This part closes the top of a small outrunner motor and joins its magnet ring to the shaft. It turns at up to 62,900 rpm and passes 2.8 mN m at peak.

Datum: the ring's top face, heights upward.
- Ring: 10.5 mm outside, 9.7 mm bore, 3.2 mm long.
- Twelve magnets, 1.85 mm wide, are bonded inside the ring with their tops at -0.9 mm. They need even spacing while the adhesive sets.
- Shaft: 1.01 mm across, pressed in from below until a 1.6 mm collar stops against you at +0.9 mm.
- Propeller: its 3 mm centre boss sits at +2.8 mm; its hub is 7 mm across.
- Fixed stator inside: 8 mm across, top at -1 mm, windings up to -0.45 mm. They run hot and need air through the top.

Outside, stay within 12 mm. The yearly need is 16,000.

At 62,900 rpm the cap must be light and run true. It is turned from aluminium 7075-T6, and the openings and pockets are milled.

A spigot of 9.72 mm reaches 1.4 mm into the ring, and its 0.02 mm press centres the ring. Its 8.7 mm bore clears the stator by 0.35 mm all round. Twelve pockets, 1.89 mm wide and 0.5 mm deep, are cut in the spigot's end. Each takes the top of one magnet, so the cap serves as the spacing jig.

The shaft bore is 1.0 mm, a 0.01 mm press over 1.8 mm, in a 3.4 mm boss that also seats the propeller.

Five round holes of 2 mm and five slots of 2.4 x 1.2 mm let air through. The webs between them are 0.34 mm at the narrowest and about 1 mm thick. At that radius the peak torque is about 1 N over ten webs, roughly 0.3 MPa each.

The model, in CadQuery:

```python
"""Bell cap."""

import cadquery as cq

LEAD_IN = 0.1
GLUE_GAP = 0.04
POLES = 12
MAGNET_W = 1.85
BELL_D = 10.5
RING_BORE = 9.7
SPIGOT_H, SPIGOT_PRESS, CAP_BORE, CAP_FLOOR = 1.4, 0.02, 8.7, 0.9
POCKET_W, POCKET_DEEP = MAGNET_W + GLUE_GAP, 0.5  # in the end of the spigot, one for each magnet
CAP_RIM, CAP_ROUND, CAP_DOME, CAP_BOSS_D, CAP_H = 0.5, 1, 2, 3.4, 2.8
VENTS, VENT_D, VENT_PCD, VENT_SLOT_W, VENT_SLOT_L, VENT_SLOT_PCD = 5, 2, 6.6, 1.2, 2.4, 6.2
SHAFT_D = 1


def cap_profile():
    """The outside of the bell cap from its boss down to its rim, heights from the top of the ring."""
    return [(CAP_BOSS_D / 2, CAP_H), (CAP_BOSS_D / 2, CAP_DOME), (BELL_D / 2, CAP_RIM + CAP_ROUND), (BELL_D / 2, 0)]


spigot = (RING_BORE + SPIGOT_PRESS) / 2
cap = (
    cq.Workplane("XZ")
    .polyline(cap_profile() + [
        (spigot, 0), (spigot, LEAD_IN - SPIGOT_H), (spigot - LEAD_IN, -SPIGOT_H), (CAP_BORE / 2, -SPIGOT_H), (CAP_BORE / 2, CAP_FLOOR),
        (SHAFT_D / 2 + LEAD_IN, CAP_FLOOR), (SHAFT_D / 2, CAP_FLOOR + LEAD_IN), (SHAFT_D / 2, CAP_H),
    ])
    .close()
    .revolve(360, (0, 0, 0), (0, 1, 0))
    .edges(cq.selectors.NearestToPointSelector((0, 0, CAP_RIM + CAP_ROUND)))
    .fillet(CAP_ROUND)
)

# Round vents and slots in turn
vents = cq.Workplane("XY").polarArray(VENT_PCD / 2, 0, 360, VENTS).circle(VENT_D / 2).extrude(CAP_H)
slots = cq.Workplane("XY").polarArray(VENT_SLOT_PCD / 2, 180 / VENTS, 360, VENTS).slot2D(VENT_SLOT_L, VENT_SLOT_W).extrude(CAP_H)
cap = cap.cut(vents).cut(slots)

# The teeth between the pockets space the magnets
pocket = cq.Workplane("XY", origin=(CAP_BORE / 2, 0, -SPIGOT_H)).box(BELL_D - CAP_BORE, POCKET_W, POCKET_DEEP, centered=(True, True, False))
for i in range(POLES):
    cap = cap.cut(pocket.rotate((0, 0, 0), (0, 0, 1), i * 360 / POLES))

result = cap
```
